Each contactor has a signal-contact block on either side, 10,000 a year in all. Design its main shell. Distances are forward from the mounting panel, heights from the middle, depth outward from the contactor's side wall.

The wall tapers inside: at the slots, its inner face lies 3.86 to 3.91 mm in from the face that the block sits on. It has two slots for fastening, 113.3 to 119.7 mm out, between 31.5 and 34.4 mm above and below the middle. The block must come off without tools. There is 10 mm of room outward.

Inside, a slider 7.2 x 6 mm, centred 5 mm deep, lies between 93.5 and 150.5 mm and moves 8 mm towards the panel. A light spring behind it needs a stop at 84.5 mm. Four brass terminals, 8.4 wide and 2 thick, stand with their front faces at 131 mm (M3 screws at heights ±15) and 99 mm (screws at ±28). All are wired from the front. Contact bridges 16 mm long cross the slider. A flat 1.2 mm lid is welded on, against the wall.

Fastening without tools needs plastic that bends, so the shell is injection moulded in unfilled, flame-retardant PA6. It also welds to its lid.

Two hooks pass through the wall's slots and catch behind it with 0.24 mm of play. They face away from each other and hang on tabs at top and bottom, so pinching the tabs together frees both. The slots beside the tabs let them flex. The catches lie 4.15 mm in from the face that the block sits on. At 3.95 mm they would have only 0.04 mm of play, and moulding scatter of 0.1 mm could keep a hook from snapping in.

The block is 10 mm deep, with walls of mostly 1.2 mm and a 1.5 mm front. Each terminal's edge sits in a groove 0.4 mm deep in the outer cheek; the lid holds the other edge, so no screws are needed inside.

The outline grows in steps towards the rear terminals. Their screws lie further out than the 25 mm high roof of the nose, and a screwdriver passes over it. The front terminals are reached through two 7.5 mm holes. Ribs guide the slider at both ends, and walls round the bridges form a contact chamber. The end wall stops the spring.

CAD program (build123d, mm):

```python
"""Aux case."""

from build123d import *

DRAFT, PLAY = 0.5, 0.2
REAR = (0, 1, 0)
UP = (0, 0, 1)
LEFT = (-1, 0, 0)
CUT = Mode.SUBTRACT
CASE_X = 62.5
CELL_X = 59
AUX_W, AUX_WALL, AUX_FRONT, AUX_ROOF = 10, 1.2, 1.5, 25
AUX_Y, AUX_Z = (-153, -127, -112.3, -95.6, -83.3), (27.2, 33, 39.2, 32.3)  # the four tiers
TAB_Z = (32.7, 34.2)
HOOK_Y = (-119.5, -113.5)
HOOK_CATCH = CELL_X - CASE_X - 0.65  # 0.24 behind the wall, which tapers
TAB_FACE = ((HOOK_CATCH, AUX_W), (AUX_Y[1] - 2, AUX_Y[2]), (TAB_Z[1], AUX_Z[2] + 2), LEFT)
NC_Y, NO_Y, NC_Z, NO_Z = -131, -99, 15, 28  # front faces and screws of the terminals
TERMINAL_W = 8.4
TERMINAL_T = 2
TERMINAL_IN = 3.8
TERMINAL_OVER = 4.5
BRIDGE = (4.2, 16, 1.2)
SLIDER_Z = 3


def feature(shape, both, mode):
    """Adds or cuts a shape, with its mirror images in the axes named by both."""
    shapes = [shape]
    for axis in both:
        shapes += [s.mirror(Plane.YZ if axis == "x" else Plane.XY) for s in shapes]
    add(shapes, mode=mode)


def block(x, y, z, way=None, mode=Mode.ADD, both=""):
    """A box over three spans (n stands for -n to n), drafted so that it narrows along way."""
    spans = [sorted(s) if isinstance(s, tuple) else (-s, s) for s in (x, y, z)]
    size, middle = Vector([b - a for a, b in spans]), Vector([(a + b) / 2 for a, b in spans])
    plane = Plane(middle, z_dir=way or UP)
    w, h, depth = (abs(size.dot(d)) for d in (plane.x_dir, plane.y_dir, plane.z_dir))
    with BuildPart(mode=Mode.PRIVATE) as box:
        with BuildSketch(Plane.XY.offset(-depth / 2)):
            Rectangle(w, h)
        extrude(amount=depth, taper=DRAFT if way else 0)
    feature(plane * box.part, both, mode)


def peg(at, d, length, way, mode=Mode.ADD, both="", draft=DRAFT):
    """A boss or hole that starts at a point."""
    with BuildPart(mode=Mode.PRIVATE) as pin:
        with BuildSketch():
            Circle(d / 2)
        extrude(amount=length, taper=draft)
    feature(Plane(at, z_dir=way) * pin.part, both, mode)


def hole(at, d, length, way, both=""):
    peg(at, d, length, way, CUT, both, draft=0)


def prism(plane, span, corners, mode=Mode.ADD, both=""):
    """A polygon on a main plane, extruded over a span of the third axis."""
    sign = sum(plane.z_dir)
    with BuildPart(mode=Mode.PRIVATE) as bar:
        with BuildSketch(plane.offset(sign * span[0])):
            Polygon(*corners, align=None)
        extrude(amount=span[1] - span[0], dir=plane.z_dir * sign)
    feature(bar.part, both, mode)


def about(middle, half):
    return (middle - half, middle + half)


def aux_cheek(x):
    """The stepped side plate of an auxiliary block."""
    steps = [(y, z) for k, z in enumerate(AUX_Z) for y in AUX_Y[k:k + 2]]
    with BuildPart() as cheek:
        with BuildSketch(Plane.YZ.offset(x)) as outline:
            Polygon(*[(y, -z) for y, z in steps], *steps[::-1], align=None)
            fillet(outline.vertices(), 0.6)
        extrude(amount=AUX_WALL)
    return cheek.part


def terminal_slots(play):
    for y, z in ((NC_Y, NC_Z), (NO_Y, NO_Z)):
        block(about(AUX_W / 2, TERMINAL_W / 2), (y - play, y + TERMINAL_T + play), (TERMINAL_IN, z + TERMINAL_OVER), mode=CUT, both="z")


nose, second, third, fourth, tail = AUX_Y
floor, t, catch, (low, high) = AUX_W - AUX_WALL, AUX_WALL, HOOK_CATCH, TAB_Z
roof, chamber = AUX_ROOF, BRIDGE[1] / 2 + 0.3
walls = [((nose, NC_Y - 6), (roof - t, roof)), ((NC_Y, second - 0.5), (NC_Z + 3, roof)),
         ((third, NO_Y - 7), (AUX_Z[1], AUX_Z[1] + 2.7)), ((NO_Y, fourth), (NO_Z + 3, AUX_Z[2] - 2.5)),
         ((fourth - 1, tail), (AUX_Z[3] - t, AUX_Z[3])), ((tail - t, tail), (-1, AUX_Z[3] - 0.6)),
         ((-116, -104), (22, 22 + t)), ((-136, -94), (chamber, chamber + 1.1)),  # barrier and contact chamber
         ((nose + 1, NC_Y - 1), (SLIDER_Z + PLAY, 4.4)), ((fourth - 1, tail - 0.5), (SLIDER_Z + PLAY, 4.4))]  # slider guides
windows = [((-124, -118), (19, 25)), ((-93.5, -88.4), (26, 30.6)), ((-137, -116), 2), ((-115.2, -114.2), (10, 17)),
           ((-125, -120.5), (31.7, 32.6)), ((-118.5, -114), (31.7, 32.6))]
with BuildPart() as case:
    add(aux_cheek(floor))
    for y, z in walls:
        block((t, floor), y, z, LEFT, both="z")
    block((0, floor), (nose, nose + AUX_FRONT), roof, LEFT)
    block((0.3, AUX_W), (second - 0.5, HOOK_Y[1]), (low, high + 0.4), LEFT, both="z")  # tabs, pinched to free the hooks
    block((catch - 2.5, 1), HOOK_Y, (low, high + 0.2), LEFT, both="z")  # hooks
    prism(Plane.XZ, (HOOK_Y[0] + PLAY, HOOK_Y[1] - PLAY), [(catch - 2.5, high), (catch - 0.5, high + 1), (catch, high + 1), (catch, high)], both="z")
    block(*TAB_FACE, CUT, "z")
    for y, z in windows:
        block((floor, AUX_W), y, z, mode=CUT, both="z")
    terminal_slots(play=0.05)
    hole((AUX_W / 2, nose, NC_Z), AUX_W - 2 * t - 0.1, AUX_FRONT, REAR, "z")

result = case.part
```
